- Closes the window of a sheet-metal machine door, so that people see in but can't reach in.
- The window is 467 mm wide and 780 mm high. The pane lies against the door's inner face.
- Measured outward from the window's edges, flat metal is free for 19 mm on the handle side, where screw heads begin, 26 mm at the top, where a switch actuator hangs, 36 mm on the hinge side and 38 mm at the bottom.
- The door is 18 mm deep inside.
- Load: its own weight, and the shock when the door is shut.
- Indoors, wiped with mild cleaner. Glare from lamps inside should be softened.
- Yearly need: 120.

Nothing heavy bears on this pane, so a light sheet that won't splinter like glass is enough. Tinted acrylic, 3 mm thick, softens the glare and weighs about 1.4 kg (0.487 × 0.800 × 0.003 m at 1,180 kg/m³), which keeps the hinge load small.

The pane is 487 x 800 mm. It overlaps the window by 10 mm on every side, enough for a continuous strip of adhesive tape. On the handle side that still leaves 9 mm to the screw heads.

With tape there are no drilled holes, where acrylic tends to start cracking. The corners are rounded 4 mm for the same reason. Laser cutting leaves a smooth edge that needs no further work.

The model, in FreeCAD:

```python
"""Door pane."""

import FreeCAD as App
import Part
from FreeCAD import Vector

DEPTH = 1200
ROOF = 1800
TABLE_TOP = 850
SKIN = 2
FRAME_FRONT = SKIN
FRAME_REAR = DEPTH - SKIN
POST = (60, 40)
HOOD_TOP, SILL_TOP = ROOF - SKIN, TABLE_TOP + POST[1]
HOOD_UNDER, HOOD_Y = HOOD_TOP - POST[1], (FRAME_FRONT + POST[1], FRAME_REAR - POST[1])
TRANSOM_TOP = 1258
DOOR_WIDE = 553
DOOR_GAP = 3
DOOR_TOP, STILES, DOOR_RAILS, DOOR_PANE_LAP = HOOD_UNDER - 2.2, (40, 46), 42, 10
DOOR_BOTTOM = {"tall": SILL_TOP + 2, "short": TRANSOM_TOP + 2}
DOOR_PULL = ((330, 535), (950, 1040))


def span(size):
    """From and to; a single number is a width about the middle."""
    return tuple(sorted(size)) if isinstance(size, tuple) else (-size / 2, size / 2)


def block(x, y, z, radius=0, along=Vector(0, 0, 1)):
    """A block between limits, with its edges along one axis rounded."""
    (x0, x1), (y0, y1), (z0, z1) = span(x), span(y), span(z)
    solid = Part.makeBox(x1 - x0, y1 - y0, z1 - z0, Vector(x0, y0, z0))
    if radius:
        edges = [e for e in solid.Edges if e.tangentAt(e.FirstParameter).cross(along).Length < 1e-6]
        solid = solid.makeFillet(radius, edges)
    return solid


def door_middle(size):
    return (DOOR_TOP + DOOR_BOTTOM[size]) / 2


def door_window(size, hand, lap=0):
    """Seen from inside, with the pivot on the -X side for hand 1."""
    return (hand * (STILES[0] - lap - DOOR_WIDE / 2), hand * (DOOR_WIDE / 2 - STILES[1] + lap)), DOOR_TOP - DOOR_BOTTOM[size] - 2 * DOOR_RAILS + 2 * lap


size = "tall"
pull = False

(x0, x1), high = door_window(size, 1, DOOR_PANE_LAP)
pane = block(x1 - x0, high, (0, 3), radius=4)
if pull:
    middle = HOOD_Y[0] + DOOR_GAP + DOOR_WIDE / 2 + (x0 + x1) / 2
    pane = pane.cut(block(tuple(middle - y for y in DOOR_PULL[0]), tuple(z - door_middle(size) for z in DOOR_PULL[1]), (0, 3), radius=8))

result = pane
Part.show(result)
```
